Two toothed belts in a robot's wrist go on slack and are then tensioned by a roller pressed on their backs. Please design the piece that carries the roller and can be set by hand; the same piece must suit both belts.

Datum: midway between two M5 threads, 38 mm apart along x, on a flat cheek; y points toward the strand. The roller is 28 mm across, with an M6 stud 4.5 mm long. Its axis starts at y 38.3, where it touches the slack belt, and ends at y 23.4 on one belt and 25.5 on the other. Allow some 5 mm more for stretch.

The belts' near edge runs 8.5 mm above the cheek, and a cover's walls stand at y −49 and 57. The roller is pushed with up to 150 N. 200 a year.

A flat plate with two slots is enough: slide it, then tighten two screws. At 5 mm thick it passes under the belt with 3.5 mm to spare and still gives the M6 stud more than four turns of thread.

The slots let the roller's axis move 21 mm, from y 38.3 down to 17.3. That covers both belts and leaves 6 mm for stretch on the tighter one. They are 5.5 mm wide and 38 mm apart, on either side of the roller, so the plate can't twist under load.

The two screws are M5 button heads to ISO 7380. An ordinary M5 cap head is 5 mm high and ends 10 mm above the cheek, 1.5 mm past the belt's near edge. On the tighter belt the teeth would meet it after some 3.6 mm of stretch, short of the 5 mm asked for. The button heads, 2.75 mm high, end at 7.75 mm and pass under the belt with 0.75 mm to spare. They take a 3 mm key.

Friction holds it. Two M5 at a modest 5 kN give 2 × 5,000 × 0.15 = 1,500 N, ten times the push. The plate is 54 × 57 mm and stays inside the cover's walls. Laser-cut S235 needs only the one thread tapped afterwards; zinc keeps it from rusting.

The model, in build123d:

```python
"""Roller slide. The origin is the roller's axis, on the face that lies on the cheek; the middle between the M5 threads lies at y -38.3 to -17.3, as the plate is set."""

import math
from typing import NamedTuple
from build123d import *

PITCH = {3: 0.5, 4: 0.7, 5: 0.8, 6: 1, 8: 1.25, 10: 1.5, 12: 1.75, 16: 1.5}  # M16 is the fine thread of plugs and sockets
CLEAR = {3: 3.4, 4: 4.5, 5: 5.5, 6: 6.6, 8: 9, 10: 11, 12: 13.5}  # ISO 273 medium
LEAD = 0.5  # lead-in chamfer
BEND_K = 0.38
BELT_PITCH = 5
BELT_BACK = 1.17
WRIST_PULLEY_TEETH = 24
ROLLER_D = 28
ROLLER_TRAVEL = 21
SLIDE_T, SLIDE_SCREWS, SLIDE_SCREW_Y = 5, 38, -4
X, Y, Z = Vector(1, 0, 0), Vector(0, 1, 0), Vector(0, 0, 1)


def facing(origin, normal, x=None):
    """A place whose z looks along normal."""
    normal = Vector(normal).normalized()
    x = Vector(x) if x is not None else Y if abs(normal.X) > 0.9 else X
    return Plane(origin, x - normal * x.dot(normal), normal).location


def spots(face, points):
    return [face * Pos(*p) for p in points]


def pair(face, pitch):
    return spots(face, [(-pitch / 2, 0), (pitch / 2, 0)])


class Holes(NamedTuple):
    """Equal holes. Each place lies at a mouth and looks out of the metal; spot is a counterbore (diameter, height) above the mouth."""
    at: list
    d: float
    depth: float
    kind: str = "plain"  # or "tapped", "fit" for H7, or "notch" for a 90 degree cone
    through: bool = False
    spot: tuple = ()
    pitch: float = 0


def tapped(at, m, depth, through=False, spot=(), pitch=0):
    return Holes(at, m, depth, "tapped", through, spot, pitch or PITCH[m])


def drill(*sets):
    """Cuts sets of holes in the part that is being built. A blind thread is drilled three pitches deeper, and a fit has a lead-in."""
    cutters = []
    for h in sets:
        r, end = h.d / 2, -h.depth - h.through
        line = [(h.spot[0] / 2, h.spot[1] + 1), (h.spot[0] / 2, 0)] if h.spot else []
        line += {"fit": [(r + LEAD, 0), (r, -LEAD), (r, end)], "notch": [(r + 1, 1), (0.1, 0.1 - r)]}.get(h.kind, [(r, 0), (r, end)])
        if h.kind == "tapped" and not h.through:
            line += [(r - h.pitch / 2, end), (r - h.pitch / 2, end - 3 * h.pitch)]
        if not h.spot and h.kind != "notch":
            line.insert(0, (line[0][0], 0.5))
        cutter = spun([(0, line[0][1]), *line, (0, line[-1][1])])
        cutters += [at * cutter for at in h.at]
    add(cutters, mode=Mode.SUBTRACT)


def outline(points, radius=0):
    """A flat face through corners (x, y) or (x, y, radius of that corner)."""
    face = Face(Wire.make_polygon([p[:2] for p in points]))
    for p in points:
        if r := p[2] if len(p) > 2 else radius:
            face = face.fillet_2d(r, [face.vertices().sort_by_distance((*p[:2], 0))[0]])
    return face if face.normal_at().Z > 0 else -face


def oblong(w, h, radius=0, x=0, y=0):
    return outline([(x - w / 2, y - h / 2), (x + w / 2, y - h / 2), (x + w / 2, y + h / 2), (x - w / 2, y + h / 2)], radius)


def spun(points, at=Location()):
    """A section of (radius, z) or (radius, z, corner radius), revolved about the z of a place."""
    return at * Solid.revolve(Plane.XZ * outline(points), 360, Axis.Z).clean()


def prism(face, start, end, at=Location()):
    return at * Solid.extrude(Pos(0, 0, start) * face, Z * (end - start))


def allowance(t):
    return math.pi / 2 * t * (1 + BEND_K)


def folded(blank, t, bends):
    """A flat blank, extruded and folded along its bends, the outermost first."""
    sheet, half = prism(blank, 0, t), allowance(t) / 2
    for bend in bends:
        along = Vector(bend.end) - Vector(bend.start)
        at, span = facing(bend.start, Z, along), along.length
        hinge = Axis((0, half, 2 * t if bend.way > 0 else -t), -X * bend.way)
        beyond, zone = (prism(oblong(span + more, depth, 0, span / 2, y), -200, 200, at) for more, depth, y in ((800, 500, -250 - half), (0.6, 2 * half, 0)))
        flange = (Pos(0, 2 * half) * at.inverse() * (sheet & beyond).solid()).rotate(hinge, 90)
        knee = Solid.revolve(Plane.XZ.offset(-half) * oblong(span, t, 0, span / 2, t / 2), 90, hinge)
        sheet = (sheet - beyond - zone + [at * knee, at * flange]).solid()
    return sheet


def pitch_radius(teeth):
    return teeth * BELT_PITCH / (2 * math.pi)


ROLLER_BACK = pitch_radius(WRIST_PULLEY_TEETH) + BELT_BACK + ROLLER_D / 2


class Sheet(NamedTuple):
    blank: Face
    thickness: float
    bends: list = []
    holes: dict = {}  # drilled and tapped after bending


def roller_slide_sheet():
    middle = SLIDE_SCREW_Y - ROLLER_BACK + ROLLER_TRAVEL / 2
    with BuildSketch() as blank:
        add(oblong(SLIDE_SCREWS + 16, 57, 6, y=-17.5))
        with Locations(*pair(Pos(0, middle), SLIDE_SCREWS)):
            SlotCenterToCenter(ROLLER_TRAVEL, CLEAR[5], 90, mode=Mode.SUBTRACT)  # for button heads, ISO 7380: a cap head would meet the stretched belt
    return Sheet(blank.face(), SLIDE_T, [], {"roller thread": tapped([Pos(0, 0, SLIDE_T)], 6, SLIDE_T, True)})


sheet = roller_slide_sheet()

with BuildPart() as piece:
    add(folded(sheet.blank, sheet.thickness, sheet.bends))
    if sheet.holes:
        drill(*sheet.holes.values())

result = piece.part
```
